A patrol robot's battery leaves through a hatch in its floor. This gasket keeps road splash out of the joint. All positions are from the middle of the opening, x along the hatch's length.

- Floor opening: 362 x 178 mm, corners of 6 mm radius.
- Hatch: a flat 3 mm plate, 400 mm long in x.
- Ten M5 screws: at x = -130, 0 and 130 with y = ±99, and at x = ±189 with y = ±50.
- A steel ring, 10 mm across and 2 mm high, sits round each screw and sets the gap between floor and hatch.
- Keyholes in the hatch begin 112 mm either side of the long centreline and must stay free.
- The plates are thin and must not bow between screws up to 130 mm apart.
- The hatch is opened for battery service, and the gasket stays on it.
- 150 a year.

The gap is fixed at 2 mm and the plates are thin, so the seal has to be soft. Solid rubber would push the hatch away between screws. I use closed-cell EPDM foam, 3 mm thick, which the rings let the screws squeeze by a third. Closed cells do not soak up splash. The underside is glued to the hatch and the top only presses on the floor, so the gasket comes away with the hatch.

The inside follows the 362 x 178 opening. The outside is 400 x 218, as long as the hatch, and it stops 3 mm short of the keyholes. That gives a band of 20 mm on the long sides and 19 mm at the ends.

Ten 10 mm holes take the rings. On the long sides 5 mm of foam remains on each side of a hole; at the ends the least is 3 mm, on the inside. The frame is cut flat in one piece by laser, so there is no joint to leak and no cutting die to pay for.

The model, in CadQuery:

```python
"""Hatch gasket."""

import cadquery as cq

SIDES = (-1, 1)
THICK_FOAM_SHEET = 3
THICK_FOAM_SPACER = 10
HATCH = (400, 218, 8)
HATCH_OPENING = (362, 178, 6)

HATCH_BOLTS = [
    *[(x, s * (HATCH[1] / 2 - 10)) for x in (-130, 0, 130) for s in SIDES],
    *[(a * (HATCH[0] - 22) / 2, b * 100 / 2) for a in SIDES for b in SIDES],
]


def flat(t, size):
    """A plain blank that lies on the plane."""
    length, width, radius = size
    return cq.Workplane("XY").rect(length, width).extrude(t).edges("|Z").fillet(radius)


result = (
    flat(THICK_FOAM_SHEET, HATCH)
    .cut(flat(THICK_FOAM_SHEET, HATCH_OPENING))
    .cut(
        cq.Workplane("XY")
        .pushPoints(HATCH_BOLTS)
        .circle(THICK_FOAM_SPACER / 2)
        .extrude(THICK_FOAM_SHEET)
    )
)
```
